When a glider's parachute opens, its front cord pulls on this anchor. The origin is on the deck, on the centre line, directly below the point where the cord leaves the fairing; x aft, z up.

Four M4 bolts hold the anchor to the deck at x −14 and 23, y ±47. Hoses and leads cross the deck between them and need 7 mm of height out to y ±37. The fairing's inside is 24 mm above the deck at the centre and 14 mm at y ±51; its outer skin at the origin is at z 25, and it can have an opening there. A deck cover, which reaches out to y ±32.5, begins at x 12.

The cord is 1.8 mm aramid, spliced round a 4 mm pin: a shoulder screw with a 14 mm shoulder and an M3 thread. Until it is needed it lies forward, under the parachute's door. It can then pull any way, at worst with 1,300 N, aft and 30° upward. It must touch neither the fairing's resin nor a sharp edge. Air to −70 °C; 50 a year.

The pull comes high up and the bolts are low and far apart, so this is a bridge with an eye on top. The eye is a post, 16 mm across with an 8 mm bore, that rises to z 24.8, 0.2 mm under the fairing's skin. Its lip is rounded to 3 mm, so the cord runs on smooth metal when it pulls up and aft. A notch in front lets the stowed cord lie under the door.

As drawn, the notch's edges and the post's outer rim are sharp, and a forward pull lays the cord on the notch's edges. A cord pulled flat aft also rubs the fairing's resin, because the post ends below the skin. Before the anchor is made, the notch's floor must be rounded to 3 mm where it meets the bore, the notch's other edges and the rim to 0.8 mm, and the post raised to z 25.5, with the notch's floor left at z 19.8.

The beam leaves 8 mm free below it out to y ±39. Its top falls from 17.5 mm near the middle to 10.5 at the ends, to stay under the fairing. The legs run fore and aft over 37 mm of bolt spacing, because the pull tips the eye with 1,126 N × 24 mm = 27 N m.

The pull bends and twists the beam at once. I estimate 180 MPa at its worst place, still to be tested; aluminium 7075 yields above 400. It is milled from solid in three positions, then tumbled and anodised.

CAD program (build123d, mm):

```python
"""Bridle bar. About the eye's axis, on the deck. The front cord is spliced round the pin in the eye, and leaves over its rounded lip."""

from build123d import *

ADD = Mode.ADD
CUT = Mode.SUBTRACT
EYE_X, EYE_TOP, EYE_D, EYE_BORE, EYE_LIP, EYE_NOTCH, EYE_PIN = 326, 24.8, 16, 8, 3, (3.2, 5), (4, 14)  # EYE_X and BRIDLE_X are stations aft of the glider's nose; heights are above the deck
BAR_FRONT, BAR_REAR, BAR_UNDER, BAR_TOP, BAR_CROWN, BAR_END, BAR_BRIDGE = -8.5, (10.5, -2), 8, 17.5, 14, 10.5, 39  # its rear face in the middle and at the ends
BRIDLE_X, BRIDLE_Y, BAR_LEG, BAR_LEG_T = (312, 349), 47, 8, 5.5  # through-bolts on two frames; the legs take the tipping
BAR_HALF = BRIDLE_Y + BAR_LEG / 2
BRIDLE_BOLTS = [(x, side * BRIDLE_Y) for x in BRIDLE_X for side in (-1, 1)]


def mix(a, b, share):
    return [u + (v - u) * share for u, v in zip(a, b)]


def facing(at, normal, x=None):
    """A place whose z axis is the normal."""
    return Location(Plane(at, x_dir=x, z_dir=normal))


def rounds(places, d, top, bottom, mode=ADD):
    """A boss, or with CUT a hole, on the z axis of each place."""
    with Locations(*[(p if isinstance(p, Location) else Pos(*p)) * Pos(0, 0, (top + bottom) / 2) for p in places]):
        Cylinder(d / 2, abs(top - bottom), mode=mode)


def block(x, y, z, mode=ADD):
    with Locations((sum(x) / 2, sum(y) / 2, sum(z) / 2)):
        Box(abs(x[1] - x[0]), abs(y[1] - y[0]), abs(z[1] - z[0]), mode=mode)


def shape(points, r=0.0, inset=0.0):
    """A flat outline with rounded corners."""
    area = sum(a[0] * b[1] - b[0] * a[1] for a, b in zip(points, [*points[1:], points[0]]))
    with BuildSketch() as sketch:
        Polygon(*(points if area > 0 else points[::-1]), align=None)
        if inset:
            offset(amount=-inset, kind=Kind.INTERSECTION)
        if r:
            fillet(sketch.vertices(), max(r - inset, 1))
    return sketch.sketch


def prism(sketch, axis, span):
    """The sketch drawn out along an axis; it lies in y z for "x", in x z for "y", in x y for "z"."""
    plane = {"x": Plane.YZ.offset(span[0]), "y": Plane.XZ.offset(-span[0]), "z": Plane.XY.offset(span[0])}[axis]
    way = Vector(*[span[1] - span[0] if a == axis else 0 for a in "xyz"])
    return [Solid.extrude(plane * face, way) for face in sketch.faces()]


def both_sides(half):
    return [*half, *[(x, -y) for x, y in half[::-1]]]


EYE_SEAT = facing((BAR_FRONT + EYE_PIN[1], 0, (BAR_UNDER + BAR_TOP) / 2 + 1), (-1, 0, 0))  # the foot of the screw's shoulder


def bar_beam():
    """From above: the beam is widest at its eye."""
    return both_sides([(BAR_REAR[0], EYE_D / 2), (BAR_REAR[1], BAR_HALF), (BAR_FRONT, BAR_HALF)])


def bar_corners():
    """From above: the beam between its two legs."""
    front, rear, inner = BRIDLE_X[0] - EYE_X - BAR_LEG / 2, BRIDLE_X[1] - EYE_X + BAR_LEG / 2, BAR_HALF - BAR_LEG
    root = mix(*bar_beam()[:2], (inner - EYE_D / 2) / (BAR_HALF - EYE_D / 2))
    return both_sides([bar_beam()[0], tuple(root), (rear, inner), (rear, BAR_HALF), (front, BAR_HALF), (front, inner), (BAR_FRONT, inner)])


def bar_outline():
    return shape(bar_corners(), 3.5)


def bar_shoulder(side):
    """The line in y and z on which the beam's top falls toward its end, under the fairing."""
    return [(side * BAR_CROWN, BAR_TOP), (side * BAR_HALF, BAR_END)]


with BuildPart() as eye:
    rounds([Pos()], EYE_D, EYE_TOP, BAR_TOP)
    rounds([Pos()], EYE_BORE, EYE_TOP, BAR_TOP, CUT)
    fillet(eye.edges().group_by(Axis.Z)[-1].sort_by(SortBy.RADIUS)[0], EYE_LIP)
with BuildPart() as bar:
    extrude(shape(bar_beam()), amount=BAR_TOP)
    extrude(bar_outline(), amount=BAR_LEG_T)
    for side in (-1, 1):
        add(prism(shape([*bar_shoulder(side), (side * BAR_HALF, BAR_TOP)]), "x", (BAR_FRONT, BAR_REAR[0])), mode=CUT)
    block((BAR_FRONT, BAR_REAR[0]), (-BAR_BRIDGE, BAR_BRIDGE), (0, BAR_UNDER), CUT)  # hoses and leads pass under it
    rounds([Pos()], EYE_BORE, BAR_TOP, 0, CUT)
    add(eye.part)
    block((-EYE_D, 0), (-EYE_NOTCH[0] / 2, EYE_NOTCH[0] / 2), (EYE_TOP - EYE_NOTCH[1], EYE_TOP), CUT)  # the stowed cord goes under the door
    rounds([(x - EYE_X, y, 0) for x, y in BRIDLE_BOLTS], 4.3, BAR_LEG_T, 0, CUT)
    rounds([EYE_SEAT], EYE_PIN[0] + 0.1, EYE_PIN[1], 0, CUT)
    rounds([EYE_SEAT], 3, 0, -BAR_REAR[0], CUT)  # M3

result = bar.part
```
